In a welding robot's elbow, a sleeve of leads rolls in a U round the forearm's axis as the forearm turns ±180 degrees. This part keeps it off the rough casting. Datum: that axis, and the lip that the part is screwed to; angles anticlockwise from the right, seen from behind, toward the forearm.

- Lip: radii 42.5 to 53, M3 threads on radius 49 at 90, 210 and 330 degrees. A tube of radius 53 runs back from it.
- Room: out to radius 76, from 36 mm ahead of the lip to 61 behind.
- Turning reducer flange, radius 55, its back 29 mm ahead of the lip. The heads of its twelve screws stand 4 mm behind it, out to radius 54.5.
- Sleeve: 14.5 mm thick, on radius 64.5; legs 30 mm ahead of the lip and 50 behind. The fold starts between 14 and 194 degrees, and the sleeve's edge reaches 45 degrees further. The rear leg's end is held near -40 degrees; from there the leads go on to a 21 mm hole in the room's back wall, on radius 67 at -62 degrees.
- A belt crosses underneath, 30 to 40 mm behind the lip, within 28 mm of the middle.
- Grease enters at 180 degrees, 28.5 mm behind the lip.
- 300 a year.

The sleeve rubs on whatever guides it, so I want smooth, slippery walls: acetal, moulded and greased. The shape is a ring-shaped trough, open toward the forearm. At its floor it is 15.5 mm wide, 1 mm more than the sleeve, and 0.6 degrees of draft opens it toward the mouth.

The walls are 2 and 1.7 mm. A 2 mm flange inside takes the three screws, with 0.9 mm fillets at its root. The inner wall stops 5 mm short of the turning flange, and 1 mm short of its screw heads.

The belt and the leads need an opening through the trough, which lies where the fold never comes. Its ends lean 4 degrees, so the two mould halves shut against each other there without a slide. That simple tool makes moulding reasonable at 300 a year.

Beside the opening two pads squeeze the sleeve's fixed end by 0.5 mm, and two holes take a cable tie. A 4 mm hole, drilled after moulding, lets the grease in.

The model, in CadQuery:

```python
"""Loop guide. A smooth, greased chute that the loop rolls in, clear of the raw casting. It is open where the J4 belt crosses it, which the fold
never reaches; beside that opening two pads grip the sleeve's fixed end, and a tie holds it down.
x runs back along the forearm's axis, J4, and is 0 above the elbow's axis, J3; the lip lies at x = -210. Angles run from +y toward +z."""

import math
import cadquery as cq

DRAFT = 1.2                               # degrees on the ends of the two pads
CLEAR = {3: 3.4}
ROLL_WAVE_FLANGE, ROLL_WAVE_LENGTH = 12, 46


def polar(r, angle):
    return (r * math.cos(math.radians(angle)), r * math.sin(math.radians(angle)))


def turned(profile):
    """Revolves a profile of (radius, level) or (radius, level, corner radius) about the x axis."""
    points = [(corner[1], corner[0]) for corner in profile]
    sketch = cq.Sketch().polygon(points + points[:1])
    for (x, r), corner in zip(points, profile):
        if len(corner) == 3:
            sketch = sketch.vertices(cq.selectors.NearestToPointSelector((x, r, 0))).fillet(corner[2]).reset()
    return cq.Workplane("XY").placeSketch(sketch).revolve(360, (0, 0, 0), (1, 0, 0))


def drafted(outline, parting, end, draft=DRAFT):
    """Extrudes a polygon (y, z) with draft from the parting forward to the end."""
    return (cq.Workplane("YZ").polyline(outline).close().extrude(parting - end, taper=draft)
            .mirror("YZ").translate((parting, 0, 0)))


ROLL_FRONT = -246
ROLL_PLUG_X = -181.5
ROLL_FACE = -251
ROLL_RING = ROLL_FACE + ROLL_WAVE_LENGTH
ROLL_LIP = ROLL_RING - 5
STALK_RADII = (45, 53)
LOOP_ROOM_R = 76
BELT_WINDOW = (-188, -158, -35, 35)
LEAD_R = 64.5
CLIP_ANGLES = (-46, -34)
SLEEVE_D, LOOP_LEGS = 14.5, (-240, -160)      # the sleeve round the five leads at J4, and x of the two legs of their U
CHUTE_RADII, CHUTE_WALLS, CHUTE_FLANGE, MOULD_DRAFT = (56.6, 72.1), (2, 1.7), 2, 0.6
CHUTE_ROOT_R, SHUT_OFF = 0.9, 4            # fillets at the flange, and degrees that the ends of the belt's opening lean
CHUTE_FLOOR = LOOP_LEGS[1] + 7.5
CHUTE_BACK = CHUTE_FLOOR + CHUTE_WALLS[0]


def chute_profile():
    """The loop guide's two sides: the one that faces the forearm, from its flange outward, and the one that faces the housing."""
    (inner, outer), lean = CHUTE_RADII, math.tan(math.radians(MOULD_DRAFT))
    front, mouth, flange = ROLL_FRONT + 0.5, ROLL_FACE + ROLL_WAVE_FLANGE + 5, ROLL_LIP - CHUTE_FLANGE
    hole, inside, outside = STALK_RADII[0] - 1, inner - CHUTE_WALLS[0], outer + CHUTE_WALLS[1]
    bore = inside - lean * (CHUTE_BACK - ROLL_LIP)
    return ([(hole, ROLL_LIP), (hole, flange), (bore, flange, CHUTE_ROOT_R), (bore + lean * (flange - mouth), mouth),
             (inner - lean * (CHUTE_FLOOR - mouth), mouth, 0.8), (inner, CHUTE_FLOOR, 1.5), (outer, CHUTE_FLOOR, 1.5),
             (outer + lean * (CHUTE_FLOOR - front), front, 0.8)],
            [(outside + lean * (CHUTE_BACK - front), front), (outside, CHUTE_BACK, 3), (inside, CHUTE_BACK, 3), (bore, ROLL_LIP, CHUTE_ROOT_R)])


def belt_opening():
    start, _ = CLIP_ANGLES
    return drafted([(-32, -30), (-32, -90), polar(120, start), polar(40, start)], CHUTE_BACK + 1, BELT_WINDOW[0] + 2, draft=SHUT_OFF)


def loop_guide_moulding():
    (inner, outer), (start, end), leg, (toward_forearm, toward_housing) = CHUTE_RADII, CLIP_ANGLES, LOOP_LEGS[1], chute_profile()
    pads = []
    for wall, s in ((inner - 0.8, 1), (outer + 0.8, -1)):
        grip = LEAD_R - s * (SLEEVE_D / 2 - 0.3)
        pads.append(turned([(wall, CHUTE_FLOOR + 0.5), (wall, leg - 14), (grip - s * 0.1, leg - 3), (grip + s * 0.1, CHUTE_FLOOR + 0.5)]))
    sector = drafted([(0, 0), polar(2 * outer, start + 2), polar(2 * outer, end)], CHUTE_BACK, leg - 15)
    clip = pads[0].union(pads[1]).intersect(sector)

    # loop guide screws
    screw_holes = (cq.Workplane("YZ", origin=(ROLL_LIP - CHUTE_FLANGE, 0, 0))
                   .polarArray(sum(STALK_RADII) / 2, 90, 360, 3).circle(CLEAR[3] / 2).extrude(CHUTE_FLANGE))
    # holes for a cable tie
    tie_holes = (cq.Workplane("YZ", origin=(CHUTE_FLOOR, 0, 0))
                 .pushPoints([polar(LEAD_R + s * 4, end + 4) for s in (-1, 1)]).circle(3 / 2).extrude(CHUTE_WALLS[0]))

    return turned(toward_forearm + toward_housing).union(clip).cut(belt_opening()).cut(screw_holes).cut(tie_holes)


chute_grease_hole = cq.Workplane("XZ", origin=(ROLL_PLUG_X, 6 - LOOP_ROOM_R, 0)).circle(4 / 2).extrude(6)

result = loop_guide_moulding().cut(chute_grease_hole)
```
